In each wheel of a desert rover the motor turns a small hub, while the rim runs on bearings of its own. One part must link the two and close the wheel's outer side.

- Datum: the rim's outer end face, with eight M3 threads on a 75 mm circle.
- The hub's 34 mm flange is flush with the datum. It has four M4 threads on a 25 mm circle and a 14 mm nose that stands 6 mm out.
- A tyre bead, 4 mm thick, must be clamped against an 88 mm rim shoulder 3.2 mm behind the datum.
- A rubber sealing disc, 4 mm thick, lies in a 68 mm seat 3.5 mm deep and must be pressed home.
- Peak torque is 20 N m. The rover's weight does not pass through the part.
- Six a year.

One flat disc can do all four jobs, because hub and rim end in the same plane. It is 90 mm across, so it covers the 88 mm shoulder and squeezes the bead by 0.8 mm. It also presses the rubber disc by 0.5 mm.

The centre hole is 14.3 mm and slips over the hub's nose. At 20 N m each hub screw carries 400 N.

Four 14 mm and four 7 mm holes save about 6 g; the rubber behind them keeps sand out. The smaller ones lie on a 58 mm circle, so that they end at 65 mm, inside the rubber's ledge, which is only 1 mm wide. On a 62 mm circle they would reach out to 69 mm, 0.5 mm past the seat's edge: there the plate would not press the rubber on its ledge, and sand could get at the joint. The larger ones start just outside the hub's flange. Between them about 98 mm of the 3 mm plate remains, which the torque loads to 3 MPa in shear.

The disc is 6061, cut by laser in one go and tumbled.

The part in build123d (millimetres):

```python
"""Wheel face."""

from functools import cache
from math import cos, radians, sin
from build123d import *

CLEAR = {3: 3.4, 4: 4.5, 5: 5.5}  # ISO 273 medium
RING_D = 90
RING_T = 3
BEAD_PCD = 75
BEAD_SCREWS = 8
FACE_WINDOWS, FACE_HOLES, HUB_PCD, HUB_NOSE = (14, 49), (7, 58), 25, 14  # diameter, circle; windows and holes end inside the rubber's ledge


def polar(radius, angle):
    return radius * cos(radians(angle)), radius * sin(radians(angle))


def circle(diameter, count, start=45):
    """The places of a bolt circle."""
    return [polar(diameter / 2, start + k * 360 / count) for k in range(count)]


BEAD_PLACES = circle(BEAD_PCD, BEAD_SCREWS, 180 / BEAD_SCREWS)


@cache
def make_wheel_face():
    with BuildPart() as face:
        with BuildSketch():
            Circle(RING_D / 2)
            Circle(HUB_NOSE / 2 + 0.15, mode=Mode.SUBTRACT)
            for d, places in ((FACE_WINDOWS[0], circle(FACE_WINDOWS[1], 4, 0)), (FACE_HOLES[0], circle(FACE_HOLES[1], 4)), (CLEAR[4], circle(HUB_PCD, 4)), (CLEAR[3], BEAD_PLACES)):
                with Locations(*places):
                    Circle(d / 2, mode=Mode.SUBTRACT)
        extrude(amount=RING_T)
    return face.part


result = make_wheel_face()
```
